A swivel castor under a transport vehicle is screwed up through a 4 mm steel channel into this piece, which passes its load on to an upright 6 mm steel plate. Measured from the swivel axis, the four M8 screws stand at ±30 mm lengthwise and ±44 crosswise, the upright plate stands 43 mm inboard with a foot from −17 to +17 lengthwise, and the channel, which runs crosswise, has a top that is flat to 47 mm lengthwise toward the vehicle's nearer end. On an uneven floor one castor can carry 2.1 kN; 600 are needed a year.

The channel is too thin to hold an M8 thread, so this pad provides it: 10 mm of S235 gives eight pitches. It also spreads the castor's push into the upright plate, which is welded on top between two of the screws.

The outline is 86 × 114 mm, 13 mm beyond the screw centres, and stays on the channel's flat. A 34 × 62 window takes out metal that carries little. The two bars beside it, 52 mm wide together, have a section modulus of 52 × 10²/6 = 867 mm³. With 2.1 kN acting 31 mm from the window's edge, or 61 when the castor trails outward, they see 75 to 148 N/mm², even if the channel helps nothing.

Laser cutting gives the outline. The holes are drilled and tapped from below through the channel once the frame is welded, so they line up with it.

CAD program (OpenSCAD, mm):

```openscad
// Castor pad.

$fn = 96;

PAD = 10;
CASTOR_HOLES = [60, 88];
PAD_RIM = 13;
CORNER_R = 10;
HOLE_D = 8;
eps = 0.01;

module rounded_rectangle(size, r) {
    offset(r = r)
        square([size[0] - 2 * r, size[1] - 2 * r], center = true);
}

// Points at the corners of a rectangle.
module grid(pitch) {
    for (i = [-1, 1], j = [-1, 1])
        translate([i * pitch[0] / 2, j * pitch[1] / 2])
            children();
}

module pad() {
    difference() {
        linear_extrude(height = PAD)
            difference() {
                rounded_rectangle([CASTOR_HOLES[0] + 2 * PAD_RIM, CASTOR_HOLES[1] + 2 * PAD_RIM], CORNER_R);
                rounded_rectangle([CASTOR_HOLES[0] - 2 * PAD_RIM, CASTOR_HOLES[1] - 2 * PAD_RIM], CORNER_R);
            }
        grid(CASTOR_HOLES)
            translate([0, 0, -eps])
                cylinder(d = HOLE_D, h = PAD + 2 * eps);
    }
}

pad();
```
